Design the vessel of a screw-cap laboratory flask; we need 60,000 a year. It is conical, clear, and holds 125 mL with at least 15 mL to spare.

Measured down from the rim, the first full thread crest is at 2.2 mm and the shoulder at 16.03 to 16.79 mm. The thread is right-hand, with one start, 3.175 mm pitch and 1.5 turns. It measures 23.47 to 23.88 mm over the crest and 21.34 to 21.74 mm over the neck wall. A rubber disc in the cap seals on the rim, and the closed cap pulls up on the thread with 410 N.

The widest part sits in a clamp for 65 to 67 mm. Keep the vessel under 130 mm high and 90 g. Funnel stems of 15 mm must enter. It must not rock, and needs lasting marks at 50, 75, 100 and 125 mL. It is steamed at 121 °C and cleaned by brush.

Clear, steam-proof and washable points to borosilicate glass 3.3. At this volume it is blown in a spinning mould, so everything but the thread and the scale is a body of revolution.

The body is 66 mm wide and 115 mm high. A 15.3 degree cone between that base and the neck gives about 152 mL to the brim. The wall is 1.8 mm, which keeps the glass near 70 g and leaves a 17.9 mm bore. The heel radius of 12.5 mm suits both blowing and the brush. The base is pushed up 1 mm, so that the flask stands on a ring about 40 mm across.

The cap's pull compresses the neck between thread and rim: 410 N / 111 mm² = 3.7 MPa. The rim's edges are fire-polished to 0.6 mm, leaving a flat land 0.6 mm wide for the seal. The marks are fired enamel on the straight cone, since cut lines would weaken the glass.

The model, in FreeCAD:

```python
"""Flask."""

import math

import FreeCAD as App
import Part
from FreeCAD import Vector

BODY_D = 66
HEIGHT = 115  # to the rim
WALL = 1.8
HEEL_R = 12.5
CONE_ANGLE = 15.3
KNEE_Z, KNEE_R = 84.5, 120  # the sweep from cone to collar
COLLAR_ANGLE = 5
SHOULDER_H, SHOULDER_R = 1.6, 2.5
RING_D = 37  # where the hollow in the base ends; it stands just outside this
PUSH_UP, PUSH_UP_D, PUSH_UP_R = 1, 16, 20  # hollow in the base
NECK_D = 21.5
FINISH_H = 16.2  # rim to shoulder
THREAD_D, PITCH, TURNS = 24, 3.175, 1.5  # nominal
THREAD_PLAY = 0.4  # half off the neck, half into the cap; a loosened cap vents through it
CREST_D = THREAD_D - THREAD_PLAY / 2
THREAD_DROP = 2.2  # rim to the first full crest
FLANK_H, FLANK_R = 1.1, 0.5
RIM_R = 0.6  # fire-polished edges of the sealing land
THREAD_TOP = HEIGHT - THREAD_DROP
THREAD_BOTTOM = THREAD_TOP - TURNS * PITCH
TICKS = {50: (20, 10), 75: (30.5, 8), 100: (43.5, 6), 125: (61.5, 4)}
TICK_W, ENAMEL_T = 0.8, 0.04  # lines of fired enamel, which stand on the unbroken wall
SCALE_ANGLE = -63  # of the upright line, from +x
SCALE_BOTTOM = TICKS[50][0] - TICK_W / 2
SCALE_TOP = TICKS[125][0] + TICK_W / 2

ORIGIN = Vector(0, 0, 0)
AXIS = Vector(0, 0, 1)


def slope(angle):
    return math.tan(math.radians(angle))


def cone_r(z, inset=0):
    """Radius of the cone at height z, inset below its outer face."""
    return (BODY_D / 2 - HEEL_R + (HEEL_R - inset) / math.cos(math.radians(CONE_ANGLE))
            - (z - HEEL_R) * slope(CONE_ANGLE))


def contour(inset):
    """Corners (r, z, radius) from the middle of the base to the root of the neck."""
    root_z = HEIGHT - FINISH_H + SHOULDER_H / 2
    collar_z = root_z - SHOULDER_H - inset / 2
    return [
        (0, PUSH_UP + inset, 0),
        (PUSH_UP_D / 2, PUSH_UP + inset, PUSH_UP_R),
        (RING_D / 2, inset, PUSH_UP_R),
        (cone_r(inset, inset), inset, HEEL_R - inset),
        (cone_r(KNEE_Z, inset), KNEE_Z, KNEE_R),
        (cone_r(KNEE_Z, inset) - (collar_z - KNEE_Z) * slope(COLLAR_ANGLE), collar_z, SHOULDER_R),
        (NECK_D / 2 - inset, root_z, WALL),
    ]


INSIDE = contour(WALL) + [(NECK_D / 2 - WALL, HEIGHT, RIM_R)]
OUTSIDE = contour(0) + [
    (NECK_D / 2, THREAD_BOTTOM - FLANK_H, WALL),
    (CREST_D / 2, THREAD_BOTTOM, FLANK_R),
    (CREST_D / 2, THREAD_TOP, FLANK_R),
    (NECK_D / 2, THREAD_TOP + FLANK_H, FLANK_R),
    (NECK_D / 2, HEIGHT, RIM_R),
]


def rounded_face(corners):
    """Face in the XZ plane from corners (r, z, radius), of which the last is sharp."""
    points = [Vector(r, 0, z) for r, z, _ in corners]
    edges = []
    here = points[-1]
    for i, corner in enumerate(points):
        radius = corners[i][2]
        if radius == 0:
            edges.append(Part.LineSegment(here, corner).toShape())
            here = corner
            continue
        back = (points[i - 1] - corner).normalize()
        ahead = (points[(i + 1) % len(points)] - corner).normalize()
        half = back.getAngle(ahead) / 2
        start = corner + back * (radius / math.tan(half))
        end = corner + ahead * (radius / math.tan(half))
        middle = corner + (back + ahead).normalize() * (radius / math.sin(half) - radius)
        edges.append(Part.LineSegment(here, start).toShape())
        edges.append(Part.Arc(start, middle, end).toShape())
        here = end
    return Part.Face(Part.Wire(edges))


def enamel(z0, z1):
    """Section of a printed line on the cone."""
    points = [Vector(cone_r(z, side * ENAMEL_T), 0, z) for z, side in ((z0, 1), (z0, -1), (z1, -1), (z1, 1))]
    return Part.Face(Part.makePolygon(points + points[:1]))


flask = rounded_face(OUTSIDE + INSIDE[::-1]).revolve(ORIGIN, AXIS, 360)

# Upright line and ticks of the graduation
upright = enamel(SCALE_BOTTOM, SCALE_TOP).translated(Vector(0, -TICK_W / 2, 0))
lines = [upright.extrude(Vector(0, TICK_W, 0))]
for z, length in TICKS.values():
    # Each tick starts within the upright line, just off the middle, where their faces would be tangent
    start = math.degrees(TICK_W / 4 / cone_r(z))
    end = math.degrees(length / cone_r(z))
    section = enamel(z - TICK_W / 2, z + TICK_W / 2).rotated(ORIGIN, AXIS, start)
    lines.append(section.revolve(ORIGIN, AXIS, end - start))
for line in lines:
    flask = flask.fuse(line.rotated(ORIGIN, AXIS, SCALE_ANGLE)).removeSplitter()

result = flask
Part.show(result)
```
